- Body of a small exhaust silencer, one on each 50 cc cylinder of a two-stroke engine.
- Datum: centre of the exhaust port's upward face; x aft, y across, z up.
- Gas enters from below through a 22.2 mm tube on the port's axis.
- It leaves upward through a 22.2 mm stack at x -28, y 0.
- Two M5 screws hold the flange at y ±29. Their heads are 8.5 mm wide, and a straight key must reach them from above.
- Room: x -50 to 55, and up to z 65.
- The tubes and two end caps are welded on.
- Hot exhaust, engine vibration, rain.
- 200 a year.

The screw heads and their key need the space outside y ±24.75, so a can lying lengthwise must be narrower than 49.5 mm. Standard 44.45 mm tube fits, with 2.5 mm to spare on each side.

I use 6061-T6 aluminium with a 1.2 mm wall. It is light and can be TIG-welded to the tubes and caps. The can is sawn 91 mm long and encloses π/4 × 42.05² × 91 = 126 cm³, about 2.5 times the cylinder's volume.

Two 22.5 mm holes are drilled, each through one wall only. The inlet is 45 mm from the front end and faces down; the outlet is 17 mm from it and faces up. The gas must turn and travel 28 mm forward before it can leave. Each hole has about 0.14 mm of clearance round its tube, close enough to weld.

Rain falls in through the stack. Without a drain, once it stood 5 mm deep it would spill over the inlet tube's end and down into the engine. So the can has a third hole, 5 mm wide, at the lowest point of its underside, 7 mm from the front end. There it is on the stack's side of the inlet tube, which would dam about 3 mm of water ahead of a hole farther aft. A little hot gas leaves by it too, downward.

A 3 mm drain would be too small. Surface tension can hold a head of 4 × 0.073 / (9810 × 0.003) = 0.0099 m, or 9.9 mm, over it. Less the 1.2 mm wall and the hanging drop's 1.5 mm, that is about 7 mm of water in the can. Over a 5 mm hole the head is 6.0 mm; less the wall and a drop of 2.5 mm, about 2 mm of water can stay, well below the inlet tube's end.

Aluminium loses strength when hot, so wall temperature and weld life need an engine test.

CAD program (CadQuery, mm):

```python
"""Silencer can. Its front end is z = 0, z runs aft along its axis, and y is up.

The origin lies at x -45, y 0, z 35 from the brief's datum. CYLINDER_X, CAN_X and STACK_X count aft from the engine's back face.
"""

import cadquery as cq

CYLINDER_X = 44
CAN_D = 44.45
CAN_WALL = 1.2
CAN_X = (-1, 90)
STACK_X = 16
STACK_HOLE = 22.5
CAN_DRAIN = (7, 5)  # from the front end, and diameter: a smaller hole would hold water by surface tension


def side_rod(d, z, side):
    """A rod from the can's axis out through its wall: side 1 is up, -1 is down."""
    return cq.Workplane("XZ", origin=(0, 0, z)).circle(d / 2).extrude(-side * CAN_D)


def can_holes():
    """Along the can, and the side: the stack above, the neck below."""
    return [(STACK_X - CAN_X[0], 1), (CYLINDER_X - CAN_X[0], -1)]


can = (
    cq.Workplane("XY")
    .circle(CAN_D / 2)
    .circle(CAN_D / 2 - CAN_WALL)
    .extrude(CAN_X[1] - CAN_X[0])
)
for z, side in can_holes():
    can = can.cut(side_rod(STACK_HOLE, z, side))
can = can.cut(side_rod(CAN_DRAIN[1], CAN_DRAIN[0], -1))

result = can
```
